The cover closes the lifting gearbox of a transforming toy and carries one end of the hinge on which its front half stands up. Places are from the crank's axis, ahead and above. Three 1.5 mm gear pins are fixed in it at (14.7, -0.3), (15.6, 8.6) and (6.8, 9.8). The crank shaft's head, 5 mm across and 1.5 mm thick, turns at (0, 0) with its outer end 0.2 mm beyond the case's rim. A 2 mm hinge shaft passes through at (43.2, 22.8), pressing rearward with up to 88 N, and the end of a fixed 2 mm pin sits at (48.3, 16.7). A rib of the rear shell lies over the hinge shaft, 2.4 mm above the shaft's axis. The case takes 2 mm screws at (7.4, -13.2), (27.7, 17.7) and (-2.8, 12.8). Two more screws, 7.3 mm outside the rim at 19.2 and 1.2 mm ahead, clamp the cover between base bosses, 2.2 mm above the axis, and a circuit board 2.5 mm higher. The base's floor lies 15.6 mm below the crank's axis. The motor's end bell, 10 mm across, ends 20.7 mm ahead of that axis, with its centre 8.3 mm below. Build rate: 200,000 a year.

What matters here is that all these axes lie in one piece, so the line has nothing to adjust. I mould the cover in ABS as a 1.2 mm plate whose outline follows the gears.

That is too thin to hold pins upright, so each gear pin is pressed into a boss that stands 1 mm out on the far side. Behind the lead-in it gives a seat of at least 1.9 mm, at 1.48 mm for the 1.5 mm pin. The crank shaft's head turns in a 5.2 mm pocket, which serves as its bearing.

The arm that reaches forward to the hinge is 1.8 mm thick, of which 1.5 mm bears behind the hole's lead-in. With 88 N on a 2 mm shaft, the hole sees 88 / (2 x 1.5) = 29 MPa, which ABS bears. The load also acts 9 mm above the arm's root, which is 8 mm deep but only 1.2 mm thick, to clear the case's wall, and alone would bend it at 88 x 9 / (1.2 x 8² / 6) = 62 MPa, well past where ABS yields. But the arm's end, 21 mm ahead of the root, rises as it bends and meets the shell's rib after 0.2 mm, which holds it down with up to 88 x 9 / 21 = 38 N. So the hinge mustn't take its full load before the shell is on. The neighbouring pin ends in a blind hole, so it can't work its way out.

Two ears stand out between base and board. Their holes are open slots, so the board's own screws hold the gearbox as well.

The model, in CadQuery:

```python
"""Gearbox cover, drawn where it lies in the toy: y runs rearward, z up from the ground, and -x out of the gearbox.

The crank's axis is at y = 58.2, z = 19.8, and the case's rim at x = -5.1.
"""

import math
import cadquery as cq

rib_draft = 0.7
gap = 0.2  # between pieces that pass each other
grip = 0.02
slip = 0.06  # in the holes for the hinge shaft and for the end of the fixed pin
lead_in = 0.3  # chamfer at the mouth of a bore and on the point of a pin
thin_pin, thick_pin = 1.5, 2
gear_pin_x = (-7.3, 4.4)
control_pin_x = (-5.3, 4.7)
screw_hole_d = 2.3
boss_d = 4.2
floor_top = 4.2
board_screws = [(-12.4, 39), (-12.4, 57)]
board_z = 24.5
ear_t = 2.5
module = 0.5
closer = 0.05  # loose gears are set closer, since the load parts them by the play of their bores
pinion_teeth, pinion_shift = 8, 0.5
motor_z = 11.5
motor_bosses = ((6.15, 1.7), (10, 2.3))  # its front bearing and its end bell: diameter, height
worm_d = 5
worm_wheel_teeth, step_teeth, clutch_teeth = 22, 28, 40
worm_wheel_at = (43.5, motor_z + (worm_d + module * worm_wheel_teeth) / 2)
first_step_bearing, crank_at = 96, (58.2, 19.8)
cover_x = (-6.3, -5.1)
step_x = (-4.9, -3.1)
case_screws = [(50.8, 6.6), (30.5, 37.5), (61, 32.6)]
crank_shaft_x = -3.8
crank_shaft_head = (5, 1.5)
mast_pivot = (15, 42.6)
control_pin = (9.9, 36.5)


def box(u0, u1, v0, v1):
    return [(u0, v0), (u1, v0), (u1, v1), (u0, v1)]


def pad(outline, start, end):
    """An outline in y and z, extruded from x = start to x = end."""
    return cq.Workplane("YZ", origin=(start, 0, 0)).polyline(outline).close().extrude(end - start)


def post(at, d, start, end, lean=0):
    """A round boss or hole from start to end; it narrows toward the end by the draft angle lean."""
    if not lean:
        return cq.Workplane("YZ", origin=(start, *at)).circle(d / 2).extrude(end - start)
    height = abs(end - start)
    tip = d / 2 - height * math.tan(math.radians(lean))
    seat, way = cq.Vector(start, *at), cq.Vector(math.copysign(1, end - start), 0, 0)
    return cq.Workplane(obj=cq.Solid.makeCone(d / 2, tip, height, seat, way))


def bore(body, at, d, mouth, end):
    """Cuts a hole from its mouth to its end, with a lead-in."""
    funnel = post(at, d + 2 * lead_in, mouth, mouth + math.copysign(lead_in, end - mouth), 45)
    return body.cut(post(at, d, mouth, end)).cut(funnel)


def tip_radius(teeth, shift):
    return module * (teeth / 2 + 1 + shift)


def meet(a, to_a, b, to_b, side):
    """The point at two distances from two points, left (1) or right (-1) of the way from a to b."""
    apart = abs(b - a)
    along = (to_a**2 - to_b**2 + apart**2) / (2 * apart)
    return a + (b - a) / apart * complex(along, side * math.sqrt(to_a**2 - along**2))


def polar(radius, degrees):
    angle = math.radians(degrees)
    return complex(radius * math.cos(angle), radius * math.sin(angle))


def pair(point):
    return point.real, point.imag


step_centres, clutch_centres = (module * (pinion_teeth + teeth) / 2 - closer for teeth in (step_teeth, clutch_teeth))
first_step_at = pair(complex(*worm_wheel_at) + polar(step_centres, first_step_bearing))
second_step_at = pair(meet(complex(*first_step_at), step_centres, complex(*crank_at), clutch_centres, 1))
gear_seats = [
    (worm_wheel_at, tip_radius(worm_wheel_teeth, 0)),
    (first_step_at, tip_radius(step_teeth, -pinion_shift)),
    (second_step_at, tip_radius(step_teeth, -pinion_shift)),
    (crank_at, tip_radius(clutch_teeth, -pinion_shift)),
]


def gearbox_plate(start, end):
    """The outline that case and cover share: a round wall about each gear, on a foot."""
    foot = [(38, floor_top), (63, floor_top), crank_at, second_step_at, first_step_at, (38, 19)]
    plate = pad(foot, start, end)
    for at, radius in gear_seats:
        plate = plate.union(post(at, 2 * (radius + 1.55), start, end))
    plate = plate.union(post(case_screws[2], boss_d + 0.4, start, end))
    plate = plate.cut(pad(box(40.5, 46.5, 6.6, 10.4), start, end))
    return plate.cut(pad(box(30, 37.9, 0, motor_z + motor_bosses[1][0] / 2 + 0.3), start, end))  # clears the motor's end bell


def pivot_arm(start, end):
    """The arm that reaches forward to the cross shaft and the control pin."""
    outline = [
        (control_pin[0], control_pin[1] - 2.2),
        (27, 34.7),
        (36, 29),
        (41, 35.5),
        (31, 40.6),
        (mast_pivot[0] + 0.6, mast_pivot[1] + 2.1),
        (mast_pivot[0] - 1.7, mast_pivot[1] + 1.4),
        (control_pin[0] - 1.7, control_pin[1] + 1.4),
    ]
    return pad(outline, start, end).union(post(mast_pivot, 4.4, start, end)).union(post(control_pin, 4.4, start, end))


back, face = cover_x
cover = gearbox_plate(back, face).union(pivot_arm(back, back + 1.8))
cover = cover.cut(post(case_screws[1], boss_d + 0.3, face, 0))
cover = cover.cut(pad(box(33, 42, 28, 30), face, 0))
cover = cover.cut(post(first_step_at, 2 * (gear_seats[1][1] + 1.65), face, 0))

second_step_boss = post(second_step_at, 3.6, face, step_x[1] - gap)
cover = cover.union(second_step_boss.cut(post(first_step_at, 2 * (gear_seats[1][1] + 0.25), face, 0)))
cover = cover.union(post(crank_at, 7.4, face, crank_shaft_x - gap))
cover = cover.cut(post(crank_at, crank_shaft_head[0] + gap, crank_shaft_x - crank_shaft_head[1] - 0.1, 0))

for x, y in board_screws:  # ears that stand on the base
    bottom, top = board_z - ear_t + 0.03, board_z - 0.04
    length = back - (x - 2.6)
    spread = 2 * length * math.tan(math.radians(rib_draft))
    ear = (
        cq.Workplane("ZY", origin=(back, y, (bottom + top) / 2))
        .rect(top - bottom + spread, 2 * 3.4 + spread)
        .extrude(length, taper=rib_draft)
    )
    slot = cq.Workplane("XY", origin=(x - 2.5, y, 20)).slot2D(5 + screw_hole_d, screw_hole_d).extrude(6)
    cover = cover.union(ear).cut(slot)

for at, _ in gear_seats[:3]:
    cover = cover.union(post(at, 4, back, gear_pin_x[0], 5))
    cover = bore(cover, at, thin_pin - grip, gear_pin_x[0], 0)

cover = cover.union(post(control_pin, 4.2, back, -2.8))
cover = bore(cover, control_pin, thick_pin + slip, -2.8, control_pin_x[0] - 0.05)
cover = bore(cover, mast_pivot, thick_pin + slip, back, 0)
for at in case_screws:
    cover = cover.cut(post(at, screw_hole_d, back, 0))

result = cover
```
